The tilt cylinder of a glazing robot is too short to reach the mast, and this part makes up the distance. Its rear end receives the cylinder's 32 mm rod, which has an M20 thread 30 mm long beyond its shoulder; at the front a steel eye, 20 mm thick and 38 mm wide at its flat back, is welded on. From the rod's shoulder to the eye's ball centre is 529 mm, and the eye's back stands 46 mm short of that centre. The link pulls with 41.6 kN and pushes with up to 18.7 kN, and at full stroke its hinges on the column and the mast are 1,250 mm apart. Exposed to rain and knocks; 120 a year.

The neighbours leave 483 mm to fill, under pull and a smaller push. Round S355 bar does that: sawn to length, drilled and tapped at one end. It welds to the eye, which a hardened steel would make harder.

I take 32 mm, the rod's own diameter. Around the M20 thread 490 mm² remains, which carries 41.6 kN at 85 MPa. Buckling is checked over the whole link at its longest, as if it were 32 mm throughout: π² × 210,000 × 51,500 / 1,250² = 68 kN, more than three times the push.

The thread is 36 mm deep, so the rod's 30 mm goes in fully and its shoulder seats on the bar's end. The front end stays plain and square for the weld; the eye is 38 mm wide, which leaves 3 mm of ledge on either side, while the bar stands 6 mm proud of each of its flat faces.

The part in OpenSCAD (millimetres):

```openscad
// Link bar.

$fn = 96;
eps = 0.01;

PIVOTS_APART = 195;  // boom and link form a parallelogram
BOOM_LENGTH = 1105;
BOOM_POSE = 20;
TILT_POSE = 3;
COARSE_20 = 2.5;
TILT_BARREL_END = 470;
TILT_OUT = 96;
LINK_BAR_D = 32;
LINK_THREAD = 30;
LINK_EYE_R = 42;

// From the link's pivot on the base to its pivot on the mast, as [y, z].
LINK = BOOM_LENGTH * [cos(BOOM_POSE), sin(BOOM_POSE)]
     + PIVOTS_APART * [-sin(TILT_POSE), cos(TILT_POSE) - 1];
LINK_LENGTH = norm(LINK);
LINK_BAR_Y = TILT_BARREL_END + TILT_OUT;
BAR_LENGTH = LINK_LENGTH - LINK_EYE_R - 4 - LINK_BAR_Y;

// A blind tapped hole below z = 0: the thread, three pitches of core hole, the drill's point.
module tap_hole(d, depth, pitch) {
    core = (d - pitch) / 2;
    bottom = depth + 3 * pitch;
    rotate_extrude()
        polygon([
            [0, eps], [d / 2, eps], [d / 2, -depth], [core, -depth],
            [core, -bottom], [0, -bottom - core / tan(59)]
        ]);
}

difference() {
    translate([0, 0, -BAR_LENGTH])
        cylinder(d = LINK_BAR_D, h = BAR_LENGTH);
    tap_hole(20, LINK_THREAD + 6, COARSE_20);
}
```
